- One of two side plates of a grapple tine.
- Datum: hinge axis; sizes are (outward, up), tine closed.
- Hinge tube, 41.275 mm outside, at (0, 0). Cylinder rod pin, 24.94 mm, at (192, -237).
- The shell's outer face runs at radius 208 about (-79, -215) from 5.5° to -45°, then 10 mm straight, then radius 318 through 39°, then 89 mm straight to (-219, -470).
- A throat plate of radius 290 runs from (24, -61) to (120, -196).
- The tine swings 73° outward. A fixed 38 mm tube at (32, 64) must then be clear.
- Loads per pair: 49 kN at the rod pin, 6.1 kN at the tip.
- Nothing beyond 290 mm outward when closed.
- Scrap and grit. 300 a year.

All the interfaces lie in one plane, so a laser-cut plate can follow them without further shaping. In 9.53 mm S355 the rod pin's half share presses with 24.5 kN/(25 × 9.53) = 103 MPa.

The heel is an arc of radius 140 that leaves 22 mm of plate outside the pin hole. Above it the back runs at radius 301 and reaches 229 mm outward of the hinge. Round the hinge tube's 41.6 mm hole there is a 13 mm ring.

Fully open, the plate would run into the fixed tube. A round notch of radius 26, centred at (71, -14), swings up to within 2.3 mm of the tube's centre and leaves at least 4.7 mm clear.

The inner edge follows the throat and shell for welding, and stops 70 mm short of the shell's end. The rod pin's hole is bored through both plates in one setting after welding, so distortion can't put them out of line. The program shows it finished at 25 mm; the laser must cut it at 23 mm, to leave the boring tool 1 mm all round.

CAD program (CadQuery, mm):

```python
"""Nut side."""

from itertools import accumulate
from math import acos, atan2, cos, degrees, radians, sin
import cadquery as cq

T8 = 7.94
T10 = 9.53
ROD_PIN = cq.Vector(192, -237)
PIN_HOLE = 25
KEEPER_REACH = 42
TINE_KEEPER_ANGLE = -95
EYE_D = 41.275
ROOT_R, NEST_CENTRE, NEST_R, SHOULDER_ANGLE, SHOULDER_R = 34, cq.Vector(71, -14), 26, 39.5, 20
BACK_CENTRE, BACK_R, HEEL_R, HEEL_ANGLE = cq.Vector(-72, -215), 301, 140, 50
SOLE_STRAIGHT, SOLE_R = 144, 300
SPARE_HOLE, SPARE_HOLE_D = cq.Vector(183, -176), 7
SHELL_CENTRE, SHELL_R, SHELL_FROM, SHELL_NOTCH, SHELL_TO = cq.Vector(-79, -215), 200, 18, 5.5, -45
SHELL_LEGS = [(SHELL_R, SHELL_FROM - SHELL_TO), 10, (310, 39), 89]
THROAT_TOP = cq.Vector(24, -61)
THROAT_R = 290
SIDE_SHORT = 70


def polar(radius, angle):
    return cq.Vector(radius * cos(radians(angle)), radius * sin(radians(angle)))


def bearing_of(v):
    return degrees(atan2(v.y, v.x))


def touch(point, centre, radius, side):
    """The angle on a circle at which a tangent from the point meets it."""
    return bearing_of(point - centre) + side * degrees(acos(radius / (point - centre).Length))


def arc(centre, radius, start, end):
    """The middle and the end of an arc."""
    return centre + polar(radius, (start + end) / 2), centre + polar(radius, end)


def flat_length(leg, t):
    """A leg of a bent plate is a length, or (inner radius, angle)."""
    if not isinstance(leg, tuple):
        return leg
    return radians(leg[1]) * (leg[0] + k_factor(leg[0], t) * t)


def k_factor(radius, t):
    return 0.38 if radius <= t else 0.43 if radius <= 3 * t else 0.5


def marks(legs, t):
    """Where each leg begins and the last one ends, along the flat."""
    return [0, *accumulate(flat_length(leg, t) for leg in legs)]


def on_plate(legs, t, s, up=0):
    """The point of a bent plate's section that lies s along its flat and so far above its underside."""
    point, heading = cq.Vector(0, 0), 0
    for n, leg in enumerate(legs, 1):
        share = s / flat_length(leg, t)
        share = share if n == len(legs) else min(share, 1)
        if isinstance(leg, tuple):
            centre = point + polar(leg[0] + t, heading + 90)
            heading += leg[1] * share
            point = centre + polar(leg[0] + t, heading - 90)
        else:
            point += polar(leg * share, heading)
        s -= flat_length(leg, t)
        if s <= 0:
            break
    return point + polar(up, heading + 90)


SHELL_START = SHELL_CENTRE + polar(SHELL_R + T8, SHELL_FROM)
SHELL_MARKS = marks(SHELL_LEGS, T8)
SHELL_L = SHELL_MARKS[-1]
SHELL_NOTCH_L = flat_length((SHELL_R, SHELL_FROM - SHELL_NOTCH), T8)
THROAT_FOOT = SHELL_CENTRE + polar(SHELL_R, SHELL_NOTCH)
HEEL_CENTRE = BACK_CENTRE + cq.Vector(BACK_R - HEEL_R, 0)
TINE_SCREW = ROD_PIN + polar(KEEPER_REACH, TINE_KEEPER_ANGLE)
TUBE_HOLE = EYE_D + 0.3


def on_shell(s, up=0):
    """The point of the shell's section, from the hinge, s along its flat and so far in from its outer face."""
    p = on_plate(SHELL_LEGS, T8, s, up)
    return SHELL_START + polar(p.x, SHELL_FROM - 90) - polar(p.y, SHELL_FROM)


def side_blank():
    nest = bearing_of(NEST_CENTRE) + degrees(acos((ROOT_R + NEST_R) / NEST_CENTRE.Length))
    shoulder = BACK_CENTRE + polar(BACK_R, SHOULDER_ANGLE)
    root_end = touch(THROAT_TOP, cq.Vector(0, 0), ROOT_R, -1) % 360
    nest_end = touch(shoulder, NEST_CENTRE, NEST_R, -1) % 360
    root_start = polar(ROOT_R, root_end)
    nest_start = NEST_CENTRE + polar(NEST_R, nest + 180)
    heel = HEEL_CENTRE + polar(HEEL_R, -HEEL_ANGLE)
    flat_end = heel + polar(SOLE_STRAIGHT, -90 - HEEL_ANGLE)
    sole_centre = flat_end + polar(SOLE_R, 180 - HEEL_ANGLE)
    toe = on_shell(SHELL_L - SIDE_SHORT)
    toe_corner = cq.Vector(toe.x, sole_centre.y - SOLE_R)
    shell_1, shell_2, shell_3 = (on_shell(s) for s in SHELL_MARKS[1:4])
    return (
        cq.Workplane("XY")
        .moveTo(root_start.x, root_start.y)
        .threePointArc(*arc(cq.Vector(0, 0), ROOT_R, root_end, nest))
        .lineTo(nest_start.x, nest_start.y)
        .threePointArc(*arc(NEST_CENTRE, NEST_R, nest + 180, nest_end))  # clears the fixed tube when the tine is open
        .lineTo(shoulder.x, shoulder.y)
        .threePointArc(*arc(BACK_CENTRE, BACK_R, SHOULDER_ANGLE, 0))
        .threePointArc(*arc(HEEL_CENTRE, HEEL_R, 0, -HEEL_ANGLE))
        .lineTo(flat_end.x, flat_end.y)
        .threePointArc(*arc(sole_centre, SOLE_R, -HEEL_ANGLE, -90))
        .lineTo(toe_corner.x, toe_corner.y)
        .lineTo(toe.x, toe.y)
        .lineTo(shell_3.x, shell_3.y)
        .threePointArc(on_shell((SHELL_MARKS[2] + SHELL_MARKS[3]) / 2), shell_2)
        .lineTo(shell_1.x, shell_1.y)
        .threePointArc(on_shell((SHELL_NOTCH_L + SHELL_MARKS[1]) / 2), on_shell(SHELL_NOTCH_L))
        .lineTo(THROAT_FOOT.x, THROAT_FOOT.y)
        .radiusArc(THROAT_TOP, -THROAT_R)
        .close()
        .extrude(T10)
        .edges(cq.selectors.NearestToPointSelector((shoulder.x, shoulder.y, T10 / 2)))
        .fillet(SHOULDER_R)
        .edges(cq.selectors.NearestToPointSelector((toe_corner.x, toe_corner.y, T10 / 2)))
        .fillet(12)
    )


keeper = False

plate = (
    side_blank()
    .pushPoints([(0, 0)])
    .circle(TUBE_HOLE / 2)
    .cutThruAll()
    .pushPoints([ROD_PIN])
    .circle(PIN_HOLE / 2)
    .cutThruAll()
)
if keeper:
    plate = (
        plate.pushPoints([TINE_SCREW])
        .circle(8 / 2)
        .cutThruAll()
        .pushPoints([SPARE_HOLE])
        .circle(SPARE_HOLE_D / 2)
        .cutThruAll()
    )

result = plate
```
